- Base plate of a yoke that ties a gantry saddle to guides under its beam. It goes on from below, once the saddle stands in the beam.
- Datum: the ram's axis; x along the beam.
- Guide blocks above, at (±280, ±380), M12 on 75 x 75, reached through pads 35 thick and 6 of moulded resin.
- Saddle body 3 above, on steel shims that are peeled to fit: ten M12 threads, at (±277, -146), (±277, 60), (±277, 240), (±100, -217.5) and (±200, 302.5).
- Ram, 380 square, passes through, with rails, a measuring scale, two cylinders of 55 at (±225, 72), their hoses of 20 at (±241, 108) and a cable chain.
- Screw supports at (±268, -25): body 115, four M6 on 136, fitted from below.
- Cutting pushes it sideways with 25 kN. The cylinders stand on a pan that hangs on the yoke, and pull it down with 12 kN.
- Oil runs down the screws. Six a year.

The plate has to take 25 kN from the guides and hand it to the saddle body. Friction does that: ten M12 screws at 50 kN each, with a coefficient of 0.1, hold 50 kN, and still 49 kN under the cylinders' pull. The holes can therefore have clearance, and the yoke finds its place on the guides before it is tightened. The shims are peeled to the gaps that it leaves under the saddle body; otherwise the screws would bend the plate and strain the guides.

I use S235 plate, 40 thick and 770 x 900. The thickness matters beside the screw supports: their holes of 116 come within 8 mm of the cylinders' notches.

The ram's opening is 400 square, with notches for rails, scale, cylinders with their hoses, and chain, so the ram slides through with its rails and scale on it.

Plasma cuts the outline and the opening. Pads and side plates are welded on, and only then are the screw holes drilled, as they must meet guides and saddle. The supports' holes of 116 leave the bodies 0.5 all round, which plasma doesn't keep in plate of 40. A core drill on a magnetic stand cuts them then too, as the welded yoke doesn't fit the mill.

The model, in FreeCAD:

```python
"""Bottom seat. Its pads ride on the guide blocks under the beam; it is screwed on when the saddle stands in the beam.

Y_RAIL and Y_BLOCK are named after the machine's Y axis, which runs along x here.
"""

import math
import FreeCAD as App
import Part
from FreeCAD import Vector

CHOCK = 6
EDGE_BREAK = 0.3
GUIDES = {55: (53, 44, 14, 100, 184, 80, 75, 12), 45: (45, 38, 12, 86, 153, 60, 60, 10)}
Y_RAIL_Y = 380
Y_BLOCK_X = 280
Z_RAIL_Y = 150
RAIL_CHOCKS = {55: (80, 8), 45: (60, 8)}
TAPE_SIDE = 21
Z_TAPE_Y = -105
SADDLE_HALF = 450
SADDLE_NECK = 385
SEAT_T = 40
BACK_T = 25
CHEEK_T = 30
SADDLE_FRONT = -205
SADDLE_REAR = 290
RAM = 380
RAM_SEAT = RAM / 2 + CHOCK
CHEEK_X = RAM_SEAT + GUIDES[45][5] + CHOCK
CHEEK_OUT = CHEEK_X + CHEEK_T
YOKE_BOLTS = [(s * x, y) for s in (-1, 1) for x, y in [((CHEEK_X + CHEEK_OUT) / 2, y) for y in (-146, 60, 240)] + [(100, SADDLE_FRONT - BACK_T / 2), (200, SADDLE_REAR + BACK_T / 2)]]
SCREW_X = 268
SCREW_Y = -25
SUPPORT_D = 115
SUPPORT_PCD = 136
CYLINDER_X = 225
CYLINDER_Y = 72
CHAINS = {"X": (170, 70, 250, 125), "Y": (150, 70, 200, 100), "Z": (86, 70, 150, 70)}
Z_CHAIN_X = 60
Z_FIXED_X = Z_CHAIN_X + CHAINS["Z"][2]
CLEAR = {3: 3.4, 4: 4.5, 5: 5.5, 6: 6.6, 8: 9, 10: 11, 12: 13.5, 14: 15.5, 16: 17.5, 20: 22}
LARGEST_DRILL = 25


def corners(dx, dy, x=0, y=0):
    return [(x + i * dx / 2, y + j * dy / 2) for i in (-1, 1) for j in (-1, 1)]


def polar(r, degrees, x=0, y=0):
    return x + r * math.cos(math.radians(degrees)), y + r * math.sin(math.radians(degrees))


def circle(count, d, start=0, x=0, y=0):
    return [polar(d / 2, start + 360 * k / count, x, y) for k in range(count)]


def holes(d, points):
    """Holes at points of the plate, through all."""
    return [Part.makeCylinder(d / 2, SEAT_T, Vector(x, y, 0)) for x, y in points]


def cut_outlines(plate):
    """The edges on both faces of a flat plate, without those of its drilled holes."""
    levels = [face for face in plate.Faces if face.BoundBox.ZLength < 0.01]
    return [edge for face in levels for wire in face.Wires if wire.Length > math.pi * (LARGEST_DRILL + 1) for edge in wire.Edges]


def break_edges(plate):
    return plate.makeChamfer(EDGE_BREAK, cut_outlines(plate))


def block_bolts(size, places):
    return [p for x, y in places for p in corners(GUIDES[size][6], GUIDES[size][6], x, y)]


Y_BLOCKS = corners(2 * Y_BLOCK_X, 2 * Y_RAIL_Y)
RAM_WAY = RAM + 20


def mirrored(points):
    return [(s * x, y) for s in (-1, 1) for x, y in points]


def support_bolts():
    return circle(4, SUPPORT_PCD, 45, SCREW_X, SCREW_Y)


def ram_way(notches):
    """The opening for the ram and its scale, with more notches (x out to, y from, y to) on both sides."""
    way = Part.makeBox(RAM_WAY, RAM_WAY, SEAT_T, Vector(-RAM_WAY / 2, -RAM_WAY / 2, 0))
    way = way.multiFuse([
        Part.makeBox(2 * x, high - low, SEAT_T, Vector(-x, low, 0))
        for x, low, high in [SCALE_NOTCH] + notches
    ]).removeSplitter()
    return way.makeFillet(3, [e for e in way.Edges if e.BoundBox.ZLength > SEAT_T / 2])


RAIL_WAY = RAIL_CHOCKS[45][0] / 2 + 5
RAIL_NOTCHES = [(RAM_SEAT + GUIDES[45][1] + 8, s * Z_RAIL_Y - RAIL_WAY, s * Z_RAIL_Y + RAIL_WAY) for s in (-1, 1)]
SCALE_NOTCH = (RAM_SEAT + 12, -Z_RAIL_Y, Z_TAPE_Y + TAPE_SIDE + 4)
CHAIN_NOTCH = (Z_FIXED_X + CHAINS["Z"][1] / 2 + 5, Z_RAIL_Y, SADDLE_REAR - 2)

plate = Part.makeBox(2 * SADDLE_NECK, 2 * SADDLE_HALF, SEAT_T, Vector(-SADDLE_NECK, -SADDLE_HALF, 0))
plate = plate.cut(ram_way([RAIL_NOTCHES[0], (CYLINDER_X + 34, CYLINDER_Y - 32, Z_RAIL_Y + RAIL_WAY), CHAIN_NOTCH]))
plate = plate.cut(
    holes(SUPPORT_D + 1, mirrored([(SCREW_X, SCREW_Y)]))
    + holes(CLEAR[12], block_bolts(55, Y_BLOCKS) + YOKE_BOLTS)
    + holes(6, mirrored(support_bolts()))
)
plate = break_edges(plate)

result = plate
Part.show(result)
```
